- Closes the upper end of a strut's sleeve and holds the bush that guides the sliding output rod, in line with the drive's jaws further down.
- Datum: the sleeve's upper end face. The titanium sleeve has a recess Ø12.8 mm, 1.2 mm deep, and below it an M11 × 0.5 internal thread 3.4 mm long.
- Bush: bronze, Ø7.64 mm outside, 4.4 mm long, to be pressed in with its upper end 0.6 mm above the datum.
- Rod: Ø5.93 mm; only the bush may touch it. At full stroke its Ø7.3 mm stop ring strikes the bush from below with up to 13 N.
- Room above the datum: 2.2 mm high within Ø10.5 mm; the upper joint comes down to there.
- Must come off for service.
- 360 a year, for use at 4 K to 300 K and 1e-9 mbar, non-magnetic and without grease.

Threads have play, so the M11 × 0.5 spigot only holds the collar down. A Ø12.78 rim in the sleeve's Ø12.8 recess does the aligning, with 0.02 mm of play. The collar is turned from bar, and a relief behind the thread lets the rim seat fully.

The bush goes into a Ø7.6 bore from below, with 0.04 mm of interference, up to a step. The stop ring strikes in the same direction, so the step takes the 13 N and the press fit need not. The bore runs 0.4 mm past the bush, and the Ø7.3 ring enters it freely. Above the step the hole is Ø6.4, which clears the rod by more than 0.2 mm all round.

A milled hexagon, 9 mm across flats, takes a spanner. At 1.7 mm high it stays 0.5 mm below the upper joint.

Titanium grade 5 shrinks with the sleeve, so the register keeps its fit when cold. Molybdenum disulphide keeps the titanium threads from galling.

The model, in build123d:

```python
"""Collar."""

from build123d import *

STRUT_THREAD = 11
SPIGOT_L = 3
LOCATING = 0.02
RELIEF_W, RELIEF_DEPTH = 1, 0.35
EDGE = 0.2
RECESS_D, COLLAR_T, HEX_AF, HEX_H = 12.8, 1.2, 9, 1.7
BUSH_D = 7.6
BUSH_TOP = 0.6
COLLAR_BORE = 6.4


def section(*points):
    """Half section of a round piece, from (diameter, z) points."""
    with BuildSketch(Plane.XZ) as half:
        Polygon(*[(d / 2, z) for d, z in points], align=None)
    return half.sketch


def spigot(d, z, way):
    """Section points of a fine-threaded spigot, from its relief to its chamfered end."""
    root = d - 2 * RELIEF_DEPTH
    steps = (root, 0), (root, RELIEF_W), (d, RELIEF_W), (d, SPIGOT_L - EDGE), (d - 2 * EDGE, SPIGOT_L)
    return [(dia, z + way * along) for dia, along in steps]


COLLAR_D, COLLAR_LOW = RECESS_D - LOCATING, -COLLAR_T - SPIGOT_L
COLLAR_RIM = [(COLLAR_D - 2 * EDGE, -COLLAR_T), (COLLAR_D, EDGE - COLLAR_T), (COLLAR_D, 0)]

with BuildPart() as collar:
    revolve(section((0, 0), *COLLAR_RIM[::-1], *spigot(STRUT_THREAD, -COLLAR_T, -1), (0, COLLAR_LOW)), Axis.Z)
    with BuildSketch():
        RegularPolygon(HEX_AF / 2, 6, major_radius=False, rotation=30)
    extrude(amount=HEX_H)
    Hole(COLLAR_BORE / 2)
    with Locations((0, 0, COLLAR_LOW)):
        Hole(BUSH_D / 2, BUSH_TOP - COLLAR_LOW)

result = collar.part
```
